- Keeps two propellers on one flank of a quadcopter off a flat wall.
- Datum: floor, midway between all four rotors; x to this flank, y to the tail.
- Propellers: 75 mm across, axes at x 56.3, y ±48; tips turn at about z 42.
- Motor sockets on the same axes: 12.5 mm across, z 13.6 to 29.2. The 8 mm arms leave them inward, 20° off the x axis. Each socket has two catches, 2.4 wide and 0.6 proud, z 18.6 to 21.4, at 65° either side of the arm's outward line.
- Load: 146 g drifting at 0.5 m/s, 18 mJ.
- Pupils fit and remove it without tools.
- Room: x up to 120, y ±105.
- Every gram shortens the flight.
- 40,000 a year.

The guard must flex on a wall and snap over a socket, so I mould it in PA6, which bends far before it breaks.

Each clip wraps 250° of the socket with a 1.4 mm wall. Its mouth is about 10 mm, so it springs open over 12.5 mm and still clears the 8 mm arm. Windows drop over the catches and fix its height and angle.

From each clip two struts, 2.2 × 3 mm, climb at about 27° under the blades, with a bowed brace between them. They carry one rail, 1.7 × 4.6 mm, past both rotors. In plan the rail stands 4.7 mm or more outside the tips, so a flat wall meets it first.

The rail's top is at z 38.6, about 3 mm below the tips. That keeps the struts low and light, but a hard knock can bend the rail into the blades. The wall touch has to be tested.

The shape is symmetric fore and aft, so the same piece turned round fits the other flank.

The part in build123d (millimetres):

```python
"""Guard."""

import math
from build123d import *

DRAFT = 1.0
CUT = Mode.SUBTRACT
SIDES = (1, -1)
BEAM_H = 7.8
ROTOR_X, ROTOR_Y, ARM_ANGLE = 56.3, 48.0, 20.0
FOOT_H = 10.4
TROUGH_H = 3.2
BEAM_Z = FOOT_H + TROUGH_H
LUG_Z = BEAM_Z + BEAM_H
SOCKET_D = 12.5
CATCH_ANGLE = 65.0
CATCH_W = 2.4
CATCH_H = 2.8
RAIL = [(45, -91.2), (86.5, -91.2), (104.9, -46), (88.5, -16)]
RAIL_Z, RAIL_H, RAIL_W, RAIL_BEND = 34.0, 4.6, 1.7, 11.0
CLIP_WALL, CLIP_H, CLIP_WRAP = 1.4, 9.6, 125.0
STRUT_AIM, STRUT_SPREAD, STRUT_W, STRUT_H, STRUT_SLOPE, STRUT_ROOT = 27.0, 45.0, 2.2, 3.0, 36.0, 5.0
BRACE_R, BRACE_BULGE = 17.0, 5.0


def polar(r, angle):
    return Vector(r * math.cos(math.radians(angle)), r * math.sin(math.radians(angle)))


def turned(*profile):
    """A solid of revolution about z from (radius, z) corners."""
    with BuildPart() as solid:
        with BuildSketch(Plane.XZ):
            Polygon(*profile, align=None)
        revolve(axis=Axis.Z)
    return solid.part


def tapered(outline, z0, z1, draft=DRAFT):
    """An outline raised or sunk from z0 to z1, narrowing by the draft."""
    with BuildPart() as solid:
        with BuildSketch(Plane((0, 0, 0), (1, 0, 0), (0, 0, 1))):
            add(outline)
        extrude(amount=abs(z1 - z0), taper=draft)
    return (solid.part if z1 > z0 else solid.part.mirror(Plane.XY)).moved(Pos(0, 0, z0))


def figure(corners, r=0.0):
    with BuildSketch() as outline:
        Polygon(*corners, align=None)
        if r:
            fillet(outline.vertices(), r)
    face = outline.sketch.face()
    return face if face.normal_at().Z > 0 else -face


CORNERS = [(1, -1), (-1, -1), (-1, 1), (1, 1)]
ARMS = [Pos(sx * ROTOR_X, sy * ROTOR_Y) * Rot(0, 0, sy * (ARM_ANGLE if sx > 0 else 180 - ARM_ANGLE)) for sx, sy in CORNERS]


def rail_path():
    with BuildLine() as path:
        FilletPolyline(*RAIL, *((x, -y) for x, y in reversed(RAIL)), radius=RAIL_BEND)
    return path.wire()


STRUTS = Pos(ROTOR_X, -ROTOR_Y) * Rot(0, 0, -STRUT_AIM)


def strut_plane():
    """The sloping plane on which a corner's two struts and their brace lie."""
    return Plane(STRUTS * Pos(STRUT_ROOT, 0, BEAM_Z) * Rot(0, -STRUT_SLOPE, 0))


def clip_windows():
    """The windows of the front left clip, each with its own x along the way that it is cored."""
    return [Pos((ARMS[0] * Rot(0, 0, s * CATCH_ANGLE) * Pos(SOCKET_D / 2 + 0.25, 0, LUG_Z - CATCH_H / 2)).position) * Rot(0, 0, turn) for s, turn in ((-1, -90), (1, 180))]


r, stretch = SOCKET_D / 2 + 0.02, 1 / math.cos(math.radians(STRUT_SLOPE))
with BuildPart() as clip:
    with BuildSketch(Plane.XZ.rotated((0, 0, -CLIP_WRAP))):
        Polygon((r - 0.08, BEAM_Z), (r + CLIP_WALL + 0.1, BEAM_Z), (r + CLIP_WALL - 0.05, BEAM_Z + CLIP_H - 0.4), (r + CLIP_WALL - 0.4, BEAM_Z + CLIP_H),
                (r + 0.3, BEAM_Z + CLIP_H), (r + 0.02, BEAM_Z + CLIP_H - 0.3), align=None)
    revolve(axis=Axis.Z, revolution_arc=2 * CLIP_WRAP)
    with PolarLocations(r + 1.05, 2, -CLIP_WRAP, 2 * CLIP_WRAP, endpoint=True):
        add(turned((0, BEAM_Z), (1.0, BEAM_Z), (0.85, BEAM_Z + CLIP_H - 0.9), (0.4, BEAM_Z + CLIP_H - 0.3), (0, BEAM_Z + CLIP_H - 0.3)))

def on_slope(radius, angle, aside=0.0):
    p = polar(radius, angle) + polar(aside, angle + 90)
    return ((p.X - STRUT_ROOT) * stretch, p.Y)

# two struts and the bowed brace between them, all on one slope and narrower on top
with BuildPart() as frame:
    for s in SIDES:
        for lift, half in ((0, STRUT_W / 2), (STRUT_H, STRUT_W / 2 - 0.3)):
            with BuildSketch(Plane(Pos(0, 0, lift) * strut_plane().location)):
                Polygon(*(on_slope(radius, s * STRUT_SPREAD, k * half) for radius, k in ((r + 0.4, -1), (50, -1), (50, 1), (r + 0.4, 1))), align=None)
        loft()
    for lift, half in ((0, 0.95), (STRUT_H - 0.7, 0.65)):
        with BuildSketch(Plane(Pos(0, 0, lift) * strut_plane().location)):
            with BuildLine():
                crown = polar(BRACE_R, STRUT_SPREAD).X + BRACE_BULGE
                bows = [ThreePointArc(on_slope(BRACE_R + k * half, -STRUT_SPREAD), on_slope(crown + 0.8 * k * half, 0), on_slope(BRACE_R + k * half, STRUT_SPREAD)) for k in SIDES]
                for end in (0, 1):
                    Line(bows[0] @ end, bows[1] @ end)
            make_face()
    loft()
with BuildPart() as corner:
    add(frame.part)
    add(tapered(figure([(RAIL[0][0], 0), *((x + dx, y + dy) for (x, y), (dx, dy) in zip(RAIL, ((0, -0.6), (0, -0.6), (0.7, 0), (0.7, 0))))]), BEAM_Z, RAIL_Z + 2, 0), mode=Mode.INTERSECT)
    add(clip.part.moved(ARMS[0]))
    with Locations(clip_windows()):
        Box(6, CATCH_W + 0.3, CATCH_H + 0.1, mode=CUT)
with BuildPart() as guard:
    with BuildSketch(Plane.YZ.offset(RAIL[0][0])) as bar:
        with Locations((RAIL[0][1], RAIL_Z)):
            Trapezoid(RAIL_W, RAIL_H, 90 - DRAFT, align=(Align.CENTER, Align.MIN))
        fillet(bar.vertices().group_by(Axis.Y)[-1], 0.65)
    sweep(path=rail_path().moved(Pos(0, 0, RAIL_Z)))
    # rounded rail ends
    with BuildSketch(Plane.XZ):
        with Locations((RAIL[0][0], RAIL_Z + RAIL_H)):
            Rectangle(7, 7)
        with Locations((RAIL[0][0] + 3.6, RAIL_Z + RAIL_H - 3.55)):
            Circle(3.65, mode=CUT)
    extrude(amount=100, both=True, mode=CUT)
    add([corner.part, corner.part.mirror(Plane.XZ)])

result = guard.part
```
